- Passes the load of a stack of disc springs to the packing round a valve stem.
- Heights from the ball's centre: the squeezed packing ends at 27.5 mm. Its 15 mm bore ends at 30 mm and opens into a 24 mm recess.
- Stem: 12 mm, turning through 90°.
- Disc springs: 23 mm outside, 12.2 mm inside, resting on this piece by their inner edge. They press with 800 N and have 1.2 mm of travel left to follow wear.
- Room above the recess floor for this piece: 2.5 mm.
- Outdoors, hosed down; traces of water, solvents or weak acids.
- Yearly need: 3,000.

This is a plain ring, so I turn it, in 304 against the wet and the traces of fluid.

It is 12.2 mm inside and 14.9 mm outside. That clears the stem and the bore by 0.1 mm and 0.05 mm a side, and covers nearly all of the packing, so little of it can creep past. The load gives 800 N / 57 mm² = 14 MPa, which is light for steel.

Length is the real choice. At 4.3 mm the ring stands 1.8 mm above the recess floor. The springs can push it down by 1.2 mm at most, so they run out of travel before the stack reaches the floor, and the packing gets all of their force. There are still 2.5 mm of the ring inside the bore to guide it.

CAD program (OpenSCAD, mm):

```openscad
// Gland. z = 0 is its lower face, on the packing, 27.5 mm above the ball's centre.

$fn = 96;

STEM_HOLE = 12.2;
PACKING_D = 15;
GLAND_Z = 27.5;
GLAND_TOP = 31.8;

inner = STEM_HOLE;
outer = PACKING_D - 0.1;
height = GLAND_TOP - GLAND_Z;

linear_extrude(height)
    difference() {
        circle(d = outer);
        circle(d = inner);
    }
```
